Inside a parts washer's tank, a loose work shelf stands on three ledges: one each on the front, rear and left walls. One design must serve all three places, so 60,000 are needed a year.

Datum: the wall's face, at the level where the shelf stands.

- The shelf has a 1.2 mm skirt, with 10.8 mm of height free inside it. The skirt's outer face is 5.6 mm from the front and rear walls and 12.6 mm from the left one.
- The left ledge must stop the shelf from sliding more than 6 mm to the right, away from its wall.
- The left ledge bears on a raised panel only 280 mm long; rounded tank corners limit its length to 380 mm.
- The tank's wall may not be pierced.
- Load: 20 kg of parts, at worst all on one ledge.
- Wet with water-based cleaner, oil and grit.

One constant section does the whole job, so at 60,000 a year the ledge is roll-formed from 1.21 mm DC01 coil and cut to 360 mm. It is coated together with the tank.

A 20 mm leg hangs down the wall and gives room for spot welds, which don't pierce the tank. The seat reaches 20 mm inward and ends in a lip turned up 8 mm. On the left wall this lip stands inside the shelf's skirt and stops it within 5 mm of sliding. It stays 2.8 mm below the shelf's sheet, so the skirt carries the weight. On the other two walls the lip stiffens the edge. Its right-hand end, 25 mm short of the shelf's right side, also meets the skirt's rounded corner (55 mm radius) once the shelf slides 3 mm toward the opposite wall or 4 mm to the left.

The worst load is 200 N with the skirt against the lip, 18.2 mm from the wall: 3.6 N m. Over the 280 mm that bear on the panel, the section modulus is 280 x 1.21² / 6 = 68 mm³, or 53 MPa, which mild steel bears easily.

The model, in OpenSCAD:

```openscad
// Ledge.

$fn = 96;

G18 = 1.21;
LEDGE_L = 360;
LEDGE_W = 20;
LEDGE_LIP = 8;

r_in = G18;          // inside of a bend
r_out = r_in + G18;  // outside of a bend

// Points of an arc about c, from angle a0 to a1.
function arc(c, r, a0, a1, n = $fn / 4) =
    [for (i = [0 : n]) let (a = a0 + (a1 - a0) * i / n)
        c + r * [cos(a), sin(a)]];

// Folded sheet of thickness G18: leg down, shelf, lip up.
module section() {
    top_bend = [r_out, -r_out];
    lip_bend = [LEDGE_W - r_out, r_out - G18];

    polygon(concat(
        [[0, -LEDGE_W]],
        arc(top_bend, r_out, 180, 90),
        arc(lip_bend, r_in, 270, 360),
        [[LEDGE_W - G18, LEDGE_LIP], [LEDGE_W, LEDGE_LIP]],
        arc(lip_bend, r_out, 360, 270),
        arc(top_bend, r_in, 90, 180),
        [[G18, -LEDGE_W]]
    ));
}

rotate([90, 0, 90])
    linear_extrude(height = LEDGE_L, center = true)
        section();
```
